- The ring is the outer drum of a motor whose magnets turn around the stator. It holds the magnets and closes their magnetic circuit.
- Heights start at the end that sits on the aluminium cap.
- Cap: a 49 mm flange at height 0 and a 46.46 mm spigot up to 4.8 mm. The joint passes 0.49 N m.
- Magnets: 28 of alternating polarity, 3.5 mm wide, outer radius 23.2 mm, heights 1.5 to 11.5 mm, with about 0.05 mm for adhesive behind them. Each gives about 0.75 T.
- Fixed rear plate: its rim faces the drum at 14.2 mm, and a 45.5 mm step reaches down inside to 12.8 mm. Neither may touch.
- Outside diameter at most 55 mm; light weight counts.
- Dry air; 3,000 a year.

The ring has to carry flux, so it is steel; low-carbon S235 does this well and is cheap as tube. Turning the inside and outside in one chucking keeps the wall even and the drum balanced.

The wall follows from the flux. Half of each magnet's flux passes along the ring to the next magnet: 0.75 T × 1.75 mm / 1.25 mm = 1.05 T. That is well below saturation, so more steel would add mostly weight. The outside becomes 49 mm, flush with the cap's flange.

The 46.5 mm bore leaves 0.05 mm of adhesive behind the magnets and 0.02 mm a side on the spigot. It clears the plate's inner step by 0.5 mm. At 13.95 mm high, the drum stops 0.25 mm short of the rim.

A 0.3 mm chamfer at the lower end of the bore helps the ring onto the spigot. Both edges at the upper end are broken by 0.1 mm, and the bore stays uncoated for bonding.

CAD program (build123d, mm):

```python
"""Rotor ring. The drum. Origin: the middle of the end that sits on the cap."""

from build123d import *

MOTOR_D, BODY_H = 49, 18
SEAM = 0.25  # running gap between base and drum
LEAD_IN, EDGE_BREAK = 0.3, 0.1
CORE_D = 43.4
PLATE_T = 3
AIR_GAP = 0.5
MAGNET_BOND = 0.05
MAGNET_T = 1
MAGNET_R = CORE_D / 2 + AIR_GAP
RING_BORE = 2 * (MAGNET_R + MAGNET_T + MAGNET_BOND)
FLANGE_T = 0.8
RING_H = BODY_H - PLATE_T - SEAM - FLANGE_T
UP = (Align.CENTER, Align.CENTER, Align.MIN)


def rims(part, *places):
    """The round edges about the axis at these (diameter, z)."""
    return [e for e in part.edges().filter_by(GeomType.CIRCLE) for d, z in places
            if abs(2 * e.radius - d) < 1e-3 and (e.arc_center - Vector(0, 0, z)).length < 1e-3]


with BuildPart() as ring:
    Cylinder(MOTOR_D / 2, RING_H, align=UP)
    Hole(RING_BORE / 2)
    chamfer(rims(ring, (RING_BORE, 0)), LEAD_IN)
    chamfer(rims(ring, (MOTOR_D, RING_H), (RING_BORE, RING_H)), EDGE_BREAK)

result = ring.part
```
